- Swings a gripper's sheet-metal jaw outward by 24°. Datum: the pivot's centre; u points outward, z up.
- Pivot: a 12 mm pin, fixed in the lever, turns in a fixed eye. The pin is 11.975 mm thick over 45 mm, to run in the eye's bushes, and 12.01 mm over the last 10 mm. The eye is 34 mm wide over its bushes, has an 11 mm radius and comes from a wall at u −22.
- Drive: a second 12 mm pin at u −3, z −60 runs in a slotted bronze rod head, which needs grease. The head is 20 mm wide, its top at z −41, its front at u +8 with the jaw shut.
- Jaw: a right-angled sheet, inside radius 5. Its inner faces would meet at u 38.8. M5 screws sit 18 mm from there along each face, at z −1 and −57.
- A stop screw meets the lever at u −13, z −30.
- Loads: rod 1,057 N inward, stop 2,114 N, carton 183 N at z −347.
- 20 a year.

Two forks back to back do the job in one block of aluminium 6061-T6, milled and anodised black. It is 55 mm wide and 83 high.

- The upper fork is 34.2 mm wide, 0.1 mm clear each side of the eye, with cheeks of 10.4 mm.
- The lower fork is 20.4 mm wide for the rod head, with cheeks of 17.3 mm.
- Between them stays a solid web, 21 mm high. The stop screw's 2,114 N lands on it.

Both pin holes are reamed in line to 11.98 mm. That is a press fit for the drive pin and for the pivot pin's thick end, which one cheek grips; the rest of the pivot pin is a close sliding fit in the other cheek. An M4 set screw locks each pin. Two M6 ways from the sides bring grease to the rod head.

The front is a 90° vee that fills the jaw's angle. Its nose is cut back 4 mm, which clears the bend. The carton's 63 Nm pulls on the lower screws, 56 mm below the upper ones, with about 800 N each.

The model, in CadQuery:

```python
"""Jaw lever."""

import math
import cadquery as cq

UP = (0, 0, 1)
DOWN = (0, 0, -1)
RIGHT = (1, 0, 0)
SQ2 = math.sqrt(2)
PITCH = {3: 0.5, 4: 0.7, 5: 0.8, 6: 1, 8: 1.25, 10: 1.5}
THREAD_L = {3: 8, 4: 11, 5: 11, 6: 14, 8: 16, 10: 21}  # usual depths of blind threads
JAW_OUT = 175
JAW_T = 4
JAW_SCREW_M, JAW_SCREW_S, JAW_SCREW_Z = 5, 22, (443, 499)
PIVOT_U, PIVOT_Z, PIVOT_D = 203, 500, 12
DRIVE_U, DRIVE_Z, DRIVE_D = 200, 440, 12
NIPPLE_U, NIPPLE_Z = PIVOT_U, 452  # with the jaw shut, the grease ways open into the rod head's slot, over the pin
DOWEL_PRESS = 0.02
SET_SCREW_V = 22
LEVER_W, LEVER_BACK, LEVER_Z, LEVER_H, LEVER_NOSE, FORK_U = 55, 190, 429, 83, 4, 215
VEE_U = (JAW_OUT - JAW_T) * SQ2
TONGUE_W = 32
FORK_PLAY = 0.2
FORK_R = 5.5
FORK_Z = (463, 484)
PIVOT_FLANGE_T = 1
ROD_HEAD_W = 20


def place(at, z_dir=UP):
    return cq.Location(cq.Plane(origin=at, xDir=RIGHT if abs(z_dir[0]) < 1e-6 else UP, normal=z_dir))


def cross_bore(u, z, d):
    """A hole through the lever's whole width."""
    return cq.Workplane("XZ").center(u - PIVOT_U, z - PIVOT_Z).circle(d / 2).extrude(LEVER_W / 2, both=True)


def core_depth(m, depth):
    return depth + 2.5 * PITCH[m]


def tapped(spot, m, depth=None):
    """Blind tapped hole: the thread, and the core hole under it, ending in the drill's point."""
    depth = depth or THREAD_L[m]
    core_r = round(m - PITCH[m], 1) / 2
    core_end = core_depth(m, depth)
    point = core_r / math.tan(math.radians(59))
    tool = (
        cq.Workplane("XZ")
        .polyline([(0, 0), (m / 2, 0), (m / 2, -depth), (core_r, -depth), (core_r, -core_end), (0, -core_end - point)])
        .close()
        .revolve(360, (0, 0, 0), (0, 1, 0))
    )
    return cq.Workplane(obj=tool.val().moved(spot))


def lever_outline():
    """Seen from above, with the pivot at the origin."""
    back, vee, half = LEVER_BACK - PIVOT_U, VEE_U - PIVOT_U, LEVER_W / 2
    return [(back, -half), (vee - half, -half), (vee - LEVER_NOSE, -LEVER_NOSE), (vee - LEVER_NOSE, LEVER_NOSE), (vee - half, half), (back, half)]


def lever_screw_places():
    s = (JAW_SCREW_S - JAW_T) / SQ2
    return [place((VEE_U - PIVOT_U - s, way * s, z - PIVOT_Z), (1 / SQ2, way / SQ2, 0)) for z in JAW_SCREW_Z for way in (-1, 1)]


FORKS = [(ROD_HEAD_W + 2 * FORK_PLAY, FORK_Z[0] - PIVOT_Z, -1), (TONGUE_W + 2 * PIVOT_FLANGE_T + FORK_PLAY, FORK_Z[1] - PIVOT_Z, 1)]  # width, floor, open way


def set_screw_ways():
    """The mouth of each pin's set screw, and how far under it the pin lies."""
    top, bottom = LEVER_Z + LEVER_H - PIVOT_Z, LEVER_Z - PIVOT_Z
    return [(place((0, SET_SCREW_V, top)), top - PIVOT_D / 2), (place((DRIVE_U - PIVOT_U, SET_SCREW_V, bottom), DOWN), DRIVE_Z - LEVER_Z - DRIVE_D / 2)]


lever = cq.Workplane("XY", origin=(0, 0, LEVER_Z - PIVOT_Z)).polyline(lever_outline()).close().extrude(LEVER_H)

for width, floor, way in FORKS:
    fork = (
        cq.Workplane("YZ", origin=(FORK_U - PIVOT_U, 0, 0))
        .center(0, floor + way * LEVER_W / 2)
        .rect(width, LEVER_W)
        .extrude(LEVER_BACK - FORK_U)
        .edges("|X")
        .fillet(FORK_R)
    )
    lever = lever.cut(fork)

lever = lever.cut(cross_bore(PIVOT_U, PIVOT_Z, PIVOT_D - DOWEL_PRESS))
lever = lever.cut(cross_bore(DRIVE_U, DRIVE_Z, DRIVE_D - DOWEL_PRESS))
for mouth, wall in set_screw_ways():
    lever = lever.cut(tapped(mouth, 4, wall + 1))
lever = lever.cut(cross_bore(NIPPLE_U, NIPPLE_Z, 6))  # grease for the rod head
for spot in lever_screw_places():
    lever = lever.cut(tapped(spot, JAW_SCREW_M))

result = lever
```
